We need twelve nuts a year that turn the rotation of an M6 x 1 stainless screw into travel of a small slide's table. Each is gripped in a split clamp with a 9 mm bore, 10 mm long; measured from the clamp's outer face at mid travel, a thrust bearing lies 25.5 mm inward and a coupling 15.2 mm outward, the full thread starts 22.9 mm inward, and the table runs 12.5 mm each way. Behind the clamp the nut may pass through a 10 mm hole in a plate, the usual load is 40 N with 225 N in a stall, and the screw turns at up to 600 rpm with little oil.

Bronze runs well on stainless steel with little oil, so I choose phosphor bronze, nickel-plated outside but not in the thread. It is a plain lathe part: turned, drilled and tapped in one chucking, which keeps thread and body on one axis.

The travel leaves 13.0 mm inward of the clamp's face and 2.7 outward. The nut uses 12.5 and 1.5, so it is 14 mm long and clears the bearing by 0.5 and the coupling by 1.2.

At the inner stop 2.1 mm of it runs past the screw's full thread, which leaves about 12 turns. Each turn bears on some 9 mm², so a stall gives 225/109 = 2.1 MPa and normal running under 0.4.

The body is 8.97 mm, an easy slide into the open clamp. A 10.5 mm flange sets its depth, and a 0.5 mm chamfer leads it in.

The part in build123d (millimetres):

```python
"""Lead nut. The flange's outer face lies at z = 0."""

from build123d import *

SCREW_D = 6
NUT_D = 9
NUT_L = 14
NUT_FLANGE_D = 10.5
NUT_FLANGE_T = 1.5
NUT_PLAY = 0.03


def turned(profile, mode=Mode.ADD):
    """Revolves the points (radius, z) about z."""
    with BuildSketch(Plane.XZ) as section:
        Polygon(*profile, align=None)
    revolve(section.sketch, Axis.Z, mode=mode)


body, flange = (NUT_D - NUT_PLAY) / 2, NUT_FLANGE_D / 2
with BuildPart() as part:
    turned([(SCREW_D / 2, 0), (flange, 0), (flange, NUT_FLANGE_T), (body, NUT_FLANGE_T), (body, NUT_L - 0.5), (body - 0.5, NUT_L), (SCREW_D / 2, NUT_L)])

result = part.part
```
